When the left side door of a scrubbing robot is off, the low end of its brush deck lies open to shoes and hands. Design a shield for it that covers at least y 5 to 145 and z 15 to 42, measured from the deck's middle and the floor. The deck's end plate has its outer face at x 261 and M5 threads at (y, z) = (9, 20) and (77, 20); a belt cover between them stands out to x 277, and the closed door's inner face begins at about x 292. The deck rises 40 mm in use, and a post of the door then hangs above the shield, its underside at z 94. Expect constant splashes of detergent and a push of 40 N at the free rear end. Annual need: 2,000.

A flat plate is enough here, since the belt cover leaves a free plane just outside it. I put the plate at x 278 to 280, 1 mm clear of the cover and about 12 mm inside the door. Stainless 304 stands the detergent, and laser cutting needs no tool.

The plate measures 149 × 35 mm, from z 11 to 46. With the deck raised its top reaches z 86, 8 mm below the door's post.

Two 5.5 mm holes match the deck's threads. The plate stands 278 − 261 = 17 mm off the end plate, so each M5 × 25 screw passes through a spacer sleeve 17 mm long. The rear end overhangs the second by 74 mm. At 40 N that gives 40 × 74 = 2,960 N·mm; the section through the hole has (35 − 5.5) × 2² / 6 = 19.7 mm³, so the stress is 150 MPa, below yield.

Corners have 6 mm radii and the edges are tumbled, because hands pass here. The two 5.5 mm screw holes are the only ones, and the screws' heads close them. Any other hole would open the area that the shield must cover, and a finger passes through one of 14 mm. The model below is the plate alone, without the spacer sleeves. Powder coating makes it black.

The part in OpenSCAD (millimetres):

```openscad
// Deck guard.

$fn = 96;

GUARD_SCREWS = [[9, 20], [77, 20]];  // (y, z)
GUARD_X = 278;
outer = GUARD_X + 2;
eps = 0.01;

// A rectangle from (u0, v0) to (u1, v1) with rounded corners.
module rectangle(u0, u1, v0, v1, radius) {
    translate([u0 + radius, v0 + radius])
        offset(r = radius)
            square([u1 - u0 - 2 * radius, v1 - v0 - 2 * radius]);
}

// Extrudes a (y, z) outline along X.
module pad(start, end) {
    translate([start, 0, 0])
        rotate([90, 0, 90])
            linear_extrude(height = end - start)
                children();
}

module holes(start, end, spots, d) {
    for (at = spots)
        translate([start - eps, at[0], at[1]])
            rotate([0, 90, 0])
                cylinder(d = d, h = end - start + 2 * eps);
}

difference() {
    pad(GUARD_X, outer) rectangle(2, 151, 11, 46, 6);
    holes(GUARD_X, outer, GUARD_SCREWS, 5.5);
}
```
